Fixed axle for the two bell cranks that work a figure's arm and head.

- Stands on an upright brass sheet, 1 mm thick, with a 3.0 mm hole. The sheet's inner face is the datum; its outer side can be reached.
- First crank: 1.75 to 3.75 mm from the datum. Second: 12.25 to 14.25. Both have 3.05 mm bores.
- Between them a loose spacer, 8.45 mm long, 6 mm across.
- The stack's length can scatter by 0.3 mm, and the cranks must still swing freely.
- Loads with both limbs held fast: 9 N on the first crank and 10 N on the second, taken as acting the same way.
- Cranks must come off for repair.
- 60 a year.

Held from one end, the post can be loaded with its cranks on the bench and then fixed by one screw through the sheet.

It is turned in one piece. A spigot of 2.95 × 0.8 mm centres it in the hole and stays short of the 1 mm sheet, so an M2 screw from outside pulls the flange tight. The flange is 6 mm across, for a firm seat, and 1.7 mm thick, which puts the first crank in its place.

The journal is 3 mm. A groove for a standard 2.3 mm clip starts 12.75 mm beyond the flange. The stack measures 12.45, and the clip has 0.05 mm in its groove, so there is 0.35 mm of play against 0.3 of scatter: little, but enough. The clip comes off for repair.

The weak spot is the journal's root, where the tapped hole leaves a tube of 3 over 2 mm. The moment there is 9 × 1.05 + 10 × 11.55 = 125 N mm, and 125/2.13 = 59 MPa, which plain free-cutting steel carries.

The part in CadQuery (millimetres):

```python
"""Bell crank post. It stands on the end of its spigot; the sheet's inner face, the datum, lies at z = 0.8."""

import cadquery as cq

RUN = 0.05
LOOSE = 0.1
END_PLAY = 0.15
LEAD_IN = 0.3
PIN_D, POST_D = 3, 6  # the journal, on which the cranks run with bores RUN larger, and the flange
LEG_X = 12
ROD_OFFSET = 2.3
ROD_X = {"right": -LEG_X - ROD_OFFSET, "neck": -LEG_X + ROD_OFFSET}
CRANK_SIDE = {"right": -1, "neck": 1}  # on which side of its rod each lies
LINK_T = 2
ROD_PIN_HALF = 1.9
CRANK_X = {name: x + CRANK_SIDE[name] * (ROD_PIN_HALF + RUN + LINK_T / 2) for name, x in ROD_X.items()}  # middle planes
CLIP_GROOVE, CLIP_GROOVE_W, CLIP_LAND = 2.3, 0.65, 1.2  # DIN 6799
HIP_W = 40
CHEEK_X = HIP_W / 2
POST_SPIGOT_L = 0.8
POST_TAP = 5

BELL_SPAN = CRANK_X["neck"] - CRANK_X["right"] + LINK_T + LOOSE + END_PLAY  # from the post's flange to its clip
BELL_POST_H = CRANK_X["right"] - (LINK_T + LOOSE) / 2 + CHEEK_X

# spigot and flange
post = (
    cq.Workplane("XY")
    .circle((PIN_D - RUN) / 2)
    .extrude(POST_SPIGOT_L)
    .edges("<Z")
    .chamfer(LEAD_IN)
    .faces(">Z")
    .workplane()
    .circle(POST_D / 2)
    .extrude(BELL_POST_H)
    .edges("%CIRCLE")
    .edges(cq.selectors.RadiusNthSelector(-1))
    .chamfer(0.3)
)

# journal, clip groove and land
post = (
    post.faces(">Z")
    .workplane()
    .circle(PIN_D / 2)
    .extrude(BELL_SPAN)
    .faces(">Z")
    .workplane()
    .circle(CLIP_GROOVE / 2)
    .extrude(CLIP_GROOVE_W)
    .faces(">Z")
    .workplane()
    .circle(PIN_D / 2)
    .extrude(CLIP_LAND)
    .faces(">Z")
    .edges()
    .chamfer(LEAD_IN)
)

result = post.faces("<Z").workplane().hole(2, POST_TAP)  # M2
```
